A telescope's counterweight slides on a shaft and is fixed by a hand screw in its rim. The screw is too short to reach the shaft; this part passes on its push. Distances are from the shaft's axis.

- Shaft: 20 mm, chrome plated, which must not be marked. The weight's bore is 20.5 mm.
- Radial hole in the weight: 6.8 mm, from the bore to the rim at 60 mm. Its outer 21 mm is tapped M8.
- Hand screw: M8, 25 mm of thread, thrust about 600 N.
- The heavier weight is 3.4 kg and must hold with the shaft at any angle.
- The part must not get lost when the weight is taken off.
- 8,000 a year; dew.

Brass is softer than chrome, so the pin takes the marks and the shaft doesn't. It is a plain turned piece, 6.6 mm across, which enters through the M8 thread's 6.8 mm core and slides freely.

Length settles the rest. At 32 mm the pin reaches from the shaft to 42 mm. The screw then has 18 mm of thread in the weight, and its grip still stands about 7 mm off the rim, which leaves travel for tightening.

The same length keeps the pin in place. With the weight off its shaft, the pin can slide only about 20 mm before it meets the far side of the bore, and about 12 mm of it is still in its hole.

A thrust of 600 N puts 18 MPa on the pin's body. With friction of 0.15 at the pin and at the opposite side of the bore, it holds about 180 N against the weight's 33 N. Both ends have the same 0.5 mm chamfer, so either goes in first.

CAD program (FreeCAD, mm):

```python
"""Weight pin. Z runs outward from the end that rests on the shaft, 10 mm from the shaft's axis."""

import FreeCAD as App
import Part
from FreeCAD import Vector

WEIGHT_PIN = 32

WEIGHT_PIN_PROFILE = [(0, 0), (2.8, 0), (3.3, 0.5), (3.3, WEIGHT_PIN - 0.5), (2.8, WEIGHT_PIN), (0, WEIGHT_PIN)]

points = [Vector(radius, 0, height) for radius, height in WEIGHT_PIN_PROFILE]
profile = Part.Face(Part.makePolygon(points + points[:1]))

result = profile.revolve(Vector(0, 0, 0), Vector(0, 0, 1), 360)
Part.show(result)
```
